So that the filler cap of a drone's spray tank can't be lost, a rubber tether ties it to the neck, and this part anchors the tether there. Heights are from the foot of the neck. The neck tapers from 112.8 mm across at 1.5 mm to 110.7 mm at 10.5 mm. Above that are thread ribs 110.4 mm across, over which the part must pass. The cap is 120 mm across and its skirt comes down to 11.5 mm. The tether's foot is 32 mm wide and lies at 9 mm, with two 3.2 mm holes 24 mm apart, 63.5 mm in front of the neck's axis. The only load is the cap's weight and a tug by hand. Nothing may pierce the tank. It gets splashed with chemicals; 1,000 a year.

With no hole allowed in the tank, the ring is held by a cable tie drawn round it. It is press-moulded in EPDM, which stands the splashes and can be pulled over the thread by hand.

The band is 9 mm high and ends 1 mm below the cap's skirt. Its bore has the neck's 6.5° taper and is about 1 mm smaller in diameter, so it grips over its whole height. But that is a stretch of only 0.9%: with rubber of 4 N/mm² and a section of 27 mm², the band's tension is about 1 N and it presses on the neck with 6 N in all. At a friction of 0.5, less 0.11 for the taper, an upward tug of 2 to 3 N would slip it off, and the cap could be lost. So a cable tie of weatherproof nylon, 4.8 mm wide, is drawn round the band in the 5 mm below the tab, with its head at the back. The way round is 370 mm, which takes a tie 430 mm long. At a tension of 100 N, set on the tie gun and under half of what such a tie bears, it presses with 630 N, which holds an even pull of 120 N at a wet friction of 0.3. But the tether pulls at the tab, 63.5 mm off the axis, and lifts the front while the back is pressed down: forces and moments then balance at only about 50 N, which is still a firm tug. Relaxed to half its tension, the tie still holds 25 N. The outside is 116.8 mm, which leaves 2.5 to 3.5 mm of rubber. The band is unbroken, so the tie bears on rubber over its full width, and the mould needs no side cores.

At the front a tab 32 mm wide and 2.5 mm thick matches the tether's foot. Its top is at 9 mm and its two holes are at 63.5 mm, far enough out for the screw heads to clear the 120 mm cap. The tab's underside is 6.5 mm up, which leaves room for nuts.

The part in CadQuery (millimetres):

```python
"""Tether ring. A band that is stretched over the filler neck and held by a cable tie, with a tab for the tether."""

import cadquery as cq

NECK_TILT = 6
NECK_D = 106
NECK_DRAFT, NECK_SHOULDER = NECK_TILT + 0.5, 1.5  # with this draft the leaning neck draws upward
CAP_D = 120
CAP_SKIRT = 11.5

TETHER_Z = 6.5
TETHER_OUT = CAP_D / 2 + 2
TETHER_FOOT, TETHER_TOE, TETHER_HOLE, TETHER_SCREWS = 16, TETHER_OUT + 5.5, 3.2, [(x, -TETHER_OUT - 1.5) for x in (-12, 12)]
BAND_Z, BAND_BORE = (1.5, CAP_SKIRT - 1), NECK_D + 2 * NECK_SHOULDER + 2.8  # a cable tie 4.8 wide goes round the band below the tab

band_height = BAND_Z[1] - BAND_Z[0]
base = cq.Workplane("XY", origin=(0, 0, BAND_Z[0]))

band = base.circle(BAND_BORE / 2 + 2.5).extrude(band_height)
tab = cq.Workplane("XY", origin=(0, -TETHER_TOE, TETHER_Z)).box(
    2 * TETHER_FOOT, TETHER_TOE, 2.5, centered=(True, False, False)
)
bore = base.circle(BAND_BORE / 2).extrude(band_height, taper=NECK_DRAFT)
screws = base.pushPoints(TETHER_SCREWS).circle(TETHER_HOLE / 2).extrude(band_height)

result = band.union(tab).cut(bore).cut(screws)
```
